- A vibratory finishing bowl empties through a round chute. A rubber plug in it is swollen by a wing nut on a bolt. This part passes the nut's push to the plug's outer steel disc and brings the nut within reach.
- Datum: the disc's outside face, measured outward along the chute.
- Disc: 79.6 mm across, with a 9 mm hole.
- Bolt: M8, on the chute's axis, threaded only from 24 to 46 mm, where it ends. Tightening takes about two turns of 1.25 mm.
- Wing nut: brass, foot 16 mm across, hub 10.4 mm high, wings 20.8 mm high and 38 mm across.
- Chute: 80.4 mm bore, mouth at 52 mm. The wings should end about there.
- Load: 1.5 N m by hand gives 1.5 / (0.2 x 0.008) = 940 N, held through batches of 4 hours while everything shakes at 28.75 Hz.
- Wet, gritty, with mild compound.
- 500 a year.

The bolt's thread decides the length. It starts 24 mm out from the disc, so a nut without a spacer could never press on it. At 32 mm the nut has 8 mm of thread left for tightening, and its 10.4 mm hub still lies wholly on the bolt, which ends at 46 mm. The wings then reach 52.8 mm, just past the chute's mouth, where fingers can turn them.

The outside is 16 mm, the same as the nut's foot. The 8.3 mm bore slides over the bolt and keeps the spacer central. With 0.5 mm chamfers on the outer edges, the end bears on the disc between 9 and 15 mm: 940 N / 113 mm² = 8 MPa. Steel carries that easily.

Stainless 304 withstands the water and compound. Drilling and parting it from bright bar, then facing it to length, needs no special tool for 500 a year.

CAD program (build123d, mm):

```python
"""Plug spacer."""

from build123d import *

PLUG_SPACER_D, PLUG_SPACER_BORE, PLUG_SPACER_L, PLUG_SPACER_CHAMFER = 16, 8.3, 32, 0.5


def ring(bore, outside, thickness):
    with BuildPart() as part:
        with BuildSketch():
            Circle(outside / 2)
            Circle(bore / 2, mode=Mode.SUBTRACT)
        extrude(amount=thickness)
    return part.part


with BuildPart() as part:
    add(ring(PLUG_SPACER_BORE, PLUG_SPACER_D, PLUG_SPACER_L))
    chamfer(part.edges().filter_by(GeomType.CIRCLE).group_by(SortBy.RADIUS)[-1], PLUG_SPACER_CHAMFER)

result = part.part
```
